Each half of our bag gripper hangs on two parallel aluminium beams, and this plate ties them together at the middle. It also carries the cylinder that presses the bag down.

The beams are 45 mm wide with centres 285 mm apart. Each has a 10 mm T-slot along the middle of its top, taking M8 nuts. The cylinder hangs between them against the plate's underside. Its body is 120 mm across the beams and 54 mm along them, with four M8 threads, 14 mm deep, at 100 × 34 mm.

The cylinder pushes back with 160 N, or about 750 N if its regulator fails and it gets the full 6 bar. The plate should also stop the beams from going out of square when a jaw hits something. Along the beams you have 300 mm of room. Two a gripper, so 600 a year.

A flat rectangle with holes does this job, so I saw it from 6061-T6 flat bar, drill and counterbore it, and paint it. At this number a casting or a folded tray would save nothing worth its tooling.

It is 330 mm long, flush with the outsides of both beams, and 140 mm wide. Each beam gets two M8 screws 110 mm apart. That spread is what holds the pair square; a single screw at each end would let them pivot. Four more M8 hold the cylinder.

The bar is 20 mm thick. All eight heads sink 11 mm, below the top, and leave 9 mm of metal under them, so 20 mm screws stand out 11 mm below, for nut and cylinder alike.

Bending hardly counts. With 750 N the section at the cylinder's screws sees 375 × 92.5 = 35 N m, about 5 MPa.

CAD program (CadQuery, mm):

```python
"""Deck plate."""

import cadquery as cq

CLEAR = {2.5: 2.7, 3: 3.2, 4: 4.5, 5: 5.5, 6: 6.6, 8: 9, 10: 11, 12: 13.5, 16: 17.5, 24: 26}
HEAD = {2.5: 4.5, 3: 5.5, 4: 7, 5: 8.5, 6: 10, 8: 13, 10: 16, 12: 18, 16: 24}
DECK_THICK = 20
DECK_WIDE = 140
BEAM_WIDE = 45
BEAM_AT = 142.5
DECK_SCREWS = 55
MODULE_WIDE = 2 * BEAM_AT + BEAM_WIDE


def corners(long, wide):
    return [(i * long / 2, j * wide / 2) for i, j in ((-1, -1), (1, -1), (1, 1), (-1, 1))]


def sunk(body, spots, m, thick, grip):
    """Counterbored holes for socket screws."""
    return (
        body.faces(">Z")
        .workplane(origin=(0, 0, thick))
        .pushPoints(spots)
        .cboreHole(CLEAR[m], HEAD[m] + 2, thick - grip)
    )


PRESS_SCREWS = corners(100, 34)
DECK_HOLES = corners(2 * BEAM_AT, 2 * DECK_SCREWS) + PRESS_SCREWS

deck = cq.Workplane("XY").box(MODULE_WIDE, DECK_WIDE, DECK_THICK, centered=(True, True, False))

result = sunk(deck, DECK_HOLES, 8, DECK_THICK, 9)
```
